- The edge of a cover that keeps fingers and dust off shaft ends on the side of an upright fork. A flat sheet face, cut to suit, is welded to its outer edge.
- The fork's side plate has straight sides 146 mm apart and a round top of 73 mm radius. Datum: that radius's centre, and the plate's inner face.
- The plate is 12.7 mm thick. Screw heads end 22.1 mm out from the datum face.
- The cover's face is screwed to the end of a floor plate, 35 mm out from the datum face. The floor's underside is 470 mm below the centre. The floor is 146 mm wide, flush with the side plate's straight sides.
- A link swings past 4.1 mm inside the datum face.
- No load but knocks. Two per machine, 300 a year.

A single strip can follow the whole outline, so the rim is cut from 1.52 mm DC01 sheet and rolled to a U. DC01 bends and welds easily, and once the face is on, the thin strip is stiff enough for knocks. It is painted after welding.

The inside radius is 73.4 mm, which leaves 0.4 mm of play round the side plate. That lets a painted cover slide on and still sit without rattling far. The legs run 470 mm down from the centre, to the floor plate's underside, so no gap is left at the bottom.

The strip is 37 mm wide. From the cover's face, 35 mm out, it reaches 2 mm past the side plate's inner face. The plate's edge is fully covered, and the swinging link still passes with 2 mm to spare. The screw heads have 13 mm of room under the face.

The model, in FreeCAD:

```python
"""Cover rim, lying on its side: x points up from the centre of the round top, and z outward from the rim's inner edge, 2 mm inside the side plate's inner face."""

import FreeCAD as App
import Part
from FreeCAD import Vector

SKIN = 1.52
FLOOR_Z = 2100
SHOULDER_Z = 2570
CHEEK_R = 73
COVER_DEPTH = 37
COVER_PLAY = 0.4

radius = CHEEK_R + COVER_PLAY
leg = SHOULDER_Z - FLOOR_Z
thickness = SKIN
width = COVER_DEPTH

outer = radius + thickness
outline = Part.Wire([
    Part.makeLine(Vector(-leg, -outer, 0), Vector(0, -outer, 0)),
    Part.Arc(Vector(0, -outer, 0), Vector(outer, 0, 0), Vector(0, outer, 0)).toShape(),
    Part.makeLine(Vector(0, outer, 0), Vector(-leg, outer, 0)),
    Part.makeLine(Vector(-leg, outer, 0), Vector(-leg, radius, 0)),
    Part.makeLine(Vector(-leg, radius, 0), Vector(0, radius, 0)),
    Part.Arc(Vector(0, radius, 0), Vector(radius, 0, 0), Vector(0, -radius, 0)).toShape(),
    Part.makeLine(Vector(0, -radius, 0), Vector(-leg, -radius, 0)),
    Part.makeLine(Vector(-leg, -radius, 0), Vector(-leg, -outer, 0)),
])
strip = Part.Face(outline).extrude(Vector(0, 0, width))

result = strip
Part.show(result)
```
